Two of these close the rear of a tabletop chest, left and right of a central strip. One pattern should serve both hands. They keep out dust, keep the case square, and stop the drawers, whose side ends knock against the front face.

Distances are from the chest's centre line, heights from the table. The case is 240 mm high under its top. Its side has a rebate 5 deep, whose wall is 105.5 out. Four shelves end flush with the floor of that rebate, at mid-heights of 37, 115, 177 and 231, with nail pilots 84 out. The nails are 1.4 mm thick. The central strip's body ends 12 out; its lip reaches to 18 and leaves 2.7 free beneath.

Wood moisture moves by 4 points either way over the year, and the case doesn't change its width. Nobody sees this part. 300 a year.

A board fixed at both edges would split or push the case apart, so this one is held near its outer edge and slides at the other. It is pine with upright grain, 240 × 91.3 × 5 mm, sawn and routed.

The free edge stands 14 mm from the centre line, 2 short of the strip's body. The 70 mm between it and the nails moves 70 × 1.1 % = 0.8 mm, so the gap never closes. Half the thickness is cut away for 6 mm along that edge. The remaining 2.5 mm tongue slides in the 2.7 under the lip, with 4 mm of overlap, or 3.2 when shrunk.

The top nail comes only 9 mm from the board's end, where pine splits, so it gets a 1.4 mm hole. A second hole at the other end lets the same board be turned over for the other hand, and stays empty. The other nails stand well clear of the ends and need no hole.

The part in CadQuery (millimetres):

```python
"""Back board. Glued and nailed at its outer edge only; the other edge slides under the muntin's lip.
The chest's centre line is y = 0, but z = 0 lies at the board's mid-height, 120 above the table."""

import cadquery as cq

WIDTH = 223
SIDE_T = 9
RAIL_T = 10  # the boards behind the rails are as thick
BOTTOM_RAIL_H = 42
OPENINGS = (68, 52, 44)  # heights, from the bottom up
TOP_REBATE = 4  # the sides and the back run up into the top
HOUSING = 3  # depth of housings and rebates
BACK_T, MUNTIN_W = 5, 24  # two boards, with a muntin between them
LAP, BACK_GAP = 6, 2  # the muntin's lips, and the room that each board has to swell under them
FIT = 0.2  # play in housings and grooves
INSIDE_W = WIDTH - 2 * SIDE_T
BOARD_L = INSIDE_W + 2 * HOUSING
LEVELS = [BOTTOM_RAIL_H + sum(OPENINGS[:k]) + k * RAIL_T for k in range(4)]  # upper faces of the boards
CASE_H = LEVELS[-1]
SIDE_H = CASE_H + TOP_REBATE
BACK_Y = MUNTIN_W / 2 + BACK_GAP  # a back board's free edge
BACK_W = BOARD_L / 2 - FIT - BACK_Y
NAIL_D = 1.4
BOARD_NAIL = 84
BOARD_HOLES = [(BOARD_NAIL, end * (CASE_H - RAIL_T / 2 - SIDE_H / 2)) for end in (-1, 1)]  # for the top nail, either way up

back = (
    cq.Workplane("XY", origin=(0, BACK_Y, 0))
    .box(BACK_T, BACK_W, SIDE_H, centered=(False, False, True))
    .cut(
        cq.Workplane("XY", origin=(BACK_T / 2, BACK_Y, 0))
        .box(BACK_T / 2, LAP, SIDE_H, centered=(False, False, True))
    )
    .cut(cq.Workplane("YZ").pushPoints(BOARD_HOLES).circle(NAIL_D / 2).extrude(BACK_T))
)

result = back
```
